Each driven wheel of an indoor robot rises through a slot in the chassis plate, and a guard must keep the dirt and water it throws up off the battery and boards. With z from the plate's top, x from the robot's middle plane and y from the axle, the tyre is 150 mm across and 36 mm wide, centred on x 195 with its axle at z −20, and moves 10 mm up and down; the slot runs from x 164 to 216 and y −101 to 81. The motor's swing arm comes in from the inner side, where a frame part, a hat over the motors that carries the battery on its top at z 65, ends at x 163; the body's flange begins at x 221.5, and tapped M4 holes lie at x 191.5, y ±115. Two per robot make 200 a year.

The guard carries no load, so 2 mm aluminium is stiff enough and needs no paint against splashes. At 200 a year it is laser-cut and folded, with no tool of its own.

The tyre's top stands at z 55 and rises to 65. The roof's underside at 71 leaves 6 mm. From there the sheet slopes down at 60° to both ends, following the tyre more closely than a square box, and turns out into two 22 mm feet with one screw each.

The outer side is a flap folded down from the roof. Its inner face at x 216 clears the tyre by 3 mm, and its outer face at 218 stays 3.5 mm inside the body's flange. It ends 1 mm above the plate, so that only the feet bear.

The inner side stays open for the swing arm and its movement. What the tyre throws straight that way goes in under the frame part, whose top is as high as the tyre rises. What splashes off the roof need not: between that top at z 65 and the roof's underside at 71 a slit of 6 mm is open toward the battery. There the guard as drawn misses its need. A lip must be folded down from the roof's inner edge, along the whole roof, to z 60. It then overlaps the frame part's end by 5 mm in height, 2 mm away from it, and stays clear of the swing arm, which rises no higher than z 37 there.

CAD program (CadQuery, mm):

```python
"""Wheel cover. It keeps what the tyre throws up off battery and boards. The origin lies on the chassis plate, on the robot's middle plane."""

import math
import cadquery as cq

SIDES = (1, -1)  # left, right
CLEAR_M4 = 4.5
THIN_T = 2
WHEEL_COVER, WHEEL_COVER_X, WHEEL_COVER_FOOT, WHEEL_COVER_SLOPE = (104, 73), (165, 218), 22, 60  # half length and height


def wheel_cover_screws():
    return [(sum(WHEEL_COVER_X) / 2, s * (WHEEL_COVER[0] + WHEEL_COVER_FOOT / 2)) for s in SIDES]


t, (inner, outer), (heel, height) = THIN_T, WHEEL_COVER_X, WHEEL_COVER
slope = math.radians(WHEEL_COVER_SLOPE)
roof = heel - (height - t) / math.tan(slope)  # heel and roof are corners of the middle of the strip
tip = heel + WHEEL_COVER_FOOT

# y of the centres of the bends, each at an inside radius of one thickness
heel_bend = heel + 1.5 * t * math.tan(slope / 2)
roof_bend = roof - 1.5 * t * math.tan(slope / 2)
dy, dz = t * math.sin(slope), t * math.cos(slope)

# The strip from the middle of the roof to the tip of a foot, and its mirror image
cover = (
    cq.Workplane("YZ", origin=(inner, 0, 0))
    .moveTo(0, height - t)
    .lineTo(roof_bend, height - t)
    .tangentArcPoint((roof_bend + dy, height - 2 * t + dz), relative=False)
    .lineTo(heel_bend - 2 * dy, 2 * t - 2 * dz)
    .tangentArcPoint((heel_bend, 0), relative=False)
    .lineTo(tip, 0)
    .lineTo(tip, t)
    .lineTo(heel_bend, t)
    .tangentArcPoint((heel_bend - dy, 2 * t - dz), relative=False)
    .lineTo(roof_bend + 2 * dy, height - 2 * t + 2 * dz)
    .tangentArcPoint((roof_bend, height), relative=False)
    .lineTo(0, height)
    .close()
    .extrude(outer - inner - 2 * t)
    .mirror("XZ", union=True)
)

# The bend from the roof to the outer side
bend = (
    cq.Workplane("XZ")
    .moveTo(outer - 3 * t, height)
    .lineTo(outer - 2 * t, height)
    .tangentArcPoint((outer, height - 2 * t), relative=False)
    .lineTo(outer, height - 2 * t - 0.5)
    .lineTo(outer - t, height - 2 * t - 0.5)
    .lineTo(outer - t, height - 2 * t)
    .tangentArcPoint((outer - 2 * t, height - t), relative=False)
    .lineTo(outer - 3 * t, height - t)
    .close()
    .extrude(roof - t, both=True)
)

# Its outer side, below the bend
side = (
    cq.Workplane("YZ", origin=(outer - t, 0, 0))
    .polyline([
        (-heel + 2 * t, 1),
        (heel - 2 * t, 1),
        (roof - t, height - 2 * t),
        (-roof + t, height - 2 * t),
    ])
    .close()
    .extrude(t)
)

screws = cq.Workplane("XY").pushPoints(wheel_cover_screws()).circle(CLEAR_M4 / 2).extrude(t)

result = cover.union(bend).union(side).cut(screws)
```
